- One of a drone's four landing legs. Datum: centre of its top end, z up; the foot points along +x.
- Top end: stands in an 18.2 mm round socket, 38 mm deep, with an M4 cross bolt along y at z -25.
- A collar with an 18.3 mm bore surrounds it from z -182 to -144. M5 screws cross it at z -155, turned -45 degrees from x, and at z -171, turned +45 degrees.
- Foot: a rubber ferrule for 18 mm tube, its centre at x 154, z -420.
- Hard landing: 199 N upward at the foot.
- Mud, fertiliser, washing. Must be replaceable alone.
- 800 a year of this hand.

Socket, collar and ferrule all call for 18 mm round, and the foot is 154 mm out to the side, so this is a bent tube. One bend does it: straight down, then 45 degrees outward.

The moment is 199 N x 154 mm = 31 N·m, and it runs up undiminished to the collar. There a 5.5 mm hole through a 1.5 mm wall leaves about 210 mm³ of section modulus, so 146 MPa against a yield of 276 MPa for 6061-T6. The two M5 holes are 16 mm apart in height, so they never weaken the same section.

I bend the tube cold in the T6 state, which saves a heat treatment afterwards, and give the knee a wide 72 mm radius, four diameters, for that reason. The bend starts 54 mm below the collar, so the collar slides on to straight tube. Anodising protects the surface.

CAD program (build123d, mm):

```python
"""Leg A."""

import math
from build123d import *

CLEAR = {3: 3.4, 4: 4.5, 5: 5.5, 6: 6.6}
PLATE_T = 3
FLOOR_Z = 434
LEG_D = 18
LEG_WALL = 1.5
KNEE_Z = 165
KNEE_R = 72
LEG_SPLAY = 45
FOOT_D = 22
LEG_TOP = FLOOR_Z - PLATE_T
LEG_SLANT = (KNEE_Z - FOOT_D / 2) / math.cos(math.radians(LEG_SPLAY))
LEG_BOLT_Z = 406
SIDE_RAIL_Z = 276
END_RAIL_Z = 260
CUT = Mode.SUBTRACT


def sin(a):
    return math.sin(math.radians(a))


def cos(a):
    return math.cos(math.radians(a))


def tan(a):
    return math.tan(math.radians(a))


def turn(x, y, angle):
    return x * cos(angle) - y * sin(angle), x * sin(angle) + y * cos(angle)


def rod(d, start, end, mode=Mode.ADD, end_d=None):
    """A round boss or hole from one point to another; with end_d it has draft."""
    way = Vector(end) - Vector(start)
    plane = Plane(start, z_dir=way)
    add(Solid.make_cone(d / 2, end_d / 2, way.length, plane) if end_d else Solid.make_cylinder(d / 2, way.length, plane), mode=mode)


LEG_HAND = (-45, 45, -45, 45)  # the upper M5 screw's angle from x in each of the four legs; this leg takes the first


def leg_holes(hand):
    return [(CLEAR[4], LEG_BOLT_Z - LEG_TOP, 90), (CLEAR[5], SIDE_RAIL_Z - LEG_TOP, hand), (CLEAR[5], END_RAIL_Z - LEG_TOP, -hand)]


hand = LEG_HAND[0]

reach = KNEE_R * tan(LEG_SPLAY / 2)
knee, slant = Vector(0, 0, KNEE_Z - LEG_TOP), Vector(sin(LEG_SPLAY), 0, -cos(LEG_SPLAY))
with BuildPart() as part:
    with BuildLine() as path:
        Line((0, 0, 0), knee + Vector(0, 0, reach))
        TangentArc(knee + Vector(0, 0, reach), knee + slant * reach, tangent=(0, 0, -1))
        Line(knee + slant * reach, knee + slant * LEG_SLANT)
    with BuildSketch():
        Circle(LEG_D / 2)
        Circle(LEG_D / 2 - LEG_WALL, mode=CUT)
    sweep(path=path.line)
    for d, z, angle in leg_holes(hand):
        rod(d, (*turn(-LEG_D, 0, angle), z), (*turn(LEG_D, 0, angle), z), CUT)

result = part.part
```
